Wires pass through the middle of a hollow joint drive, and its rotor must never touch them. Design the guard between the two. It turns with the output and also carries the magnet by which the output angle is read.

Distances are from the output face, inward along the axis.
- Gear carrier: bore 9.98 mm from 12.7 to 6.5 mm deep, ending at a lip with an 8.4 mm hole. This is the only hold.
- Gear shaft round the guard: bore 10.4 mm, at up to 75 turns a second.
- Lip seal for a 10 mm shaft, at 45.2 to 47.6 mm. It turns with the gear shaft, and its lip runs on the guard.
- Magnet ring 12 x 18 x 2.5 mm, with its rear face at 50.8 mm.
- Felt washer with a 15 mm hole, touching at 51.4 mm.
- Wires: six AWG20 and two AWG26, loose. They twist as the joint swings, and bend sharply where they enter at the rear.

Grease lies on the gear side. We need 240 a year.

I turn it from 304 stainless: the seal needs a smooth, rustless surface, and the steel must not draw the magnet's field. But bare 304 is too soft for the seal, whose lip rubs at up to 2.4 m/s: it has about 200 HB, where such seals ask for 45 HRC, or some 420 HB. The lip would wear a groove and let grease out. So the outside from 44 to 48 mm deep, under the whole seal, is turned to 9.94 mm, hard-chromed and plunge-ground back to 10 mm, which leaves 0.03 mm of chrome at over 60 HRC. The model shows the tube as ground, with this band flush.

The outside is 10 mm and the bore 8.4. The 0.8 mm wall leaves the wires the same opening as the carrier's lip, so there is no step to catch them. The tube is 44.9 mm long. It presses 6.2 mm into the carrier with 0.02 mm of interference and stops on the lip, which sets the magnet's position without measuring.

At the rear a seat of 11.94 mm takes the magnet with glue. A rim 17 mm across and 0.6 mm thick stops it, and gives the felt 1 mm of overlap all round.

The wires enter over a 2 mm radius, and bore and mouth are coated with PTFE so that they slide as they twist. A tube this slender is drilled first and turned against the tailstock; the mouth follows in a collet, and then the band is chromed and ground. The weak spot is the light press fit, which depends on the carrier's bore being held closely.

CAD program (CadQuery, mm):

```python
"""Large cable tube. The output face is z = 0 and Z points out of it, so depths inward are negative."""

import cadquery as cq

POST, BOARD = 2.7, 1.6
MAGNET_W = 2.5
TUBE_LIP = 0.6
BOND = 0.06

# A drive's sizes, with the levels that follow from them.
turns, joint = 2, -5.5
roller, stack = (60, 76, 8), 18
fast_face, slow_face = 6, 8
tube, magnet = (10, 8.4), (12, 18)

top = -3.5
bearing_foot = top - roller[2]
slow_top = bearing_foot - 1.2
fast_top = slow_top - slow_face - 1.5
shoulder = fast_top - 0.5  # the input stage lies inside the rotor
iron_top = shoulder - turns - 0.4
iron_foot = iron_top - stack
wall_back = iron_foot - turns - 2
board = wall_back - POST

outer, inner, seat, end = tube[0] / 2, tube[1] / 2, (magnet[0] - BOND) / 2, board - BOARD
head, rim = end + TUBE_LIP, magnet[1] / 2 - 0.5

# Drawn as finished: from 44 to 48 deep the outside is turned to 9.94, hard-chromed and ground back to 10, as the track of the seal's lip
result = (
    cq.Workplane("XZ")
    .polyline([
        (inner, joint - 1),
        (outer - 0.3, joint - 1),
        (outer, joint - 1 - 0.3),
        (outer, head + MAGNET_W),
        (seat - 0.2, head + MAGNET_W),
        (seat, head + MAGNET_W - 0.2),
        (seat, head),
        (rim, head),
        (rim, end),
        (inner, end),
    ])
    .close()
    .revolve(360, (0, 0, 0), (0, 1, 0))
    .faces("<Z")
    .edges(cq.selectors.RadiusNthSelector(0))
    .fillet(min(tube[0] / 5, 2))
)
```
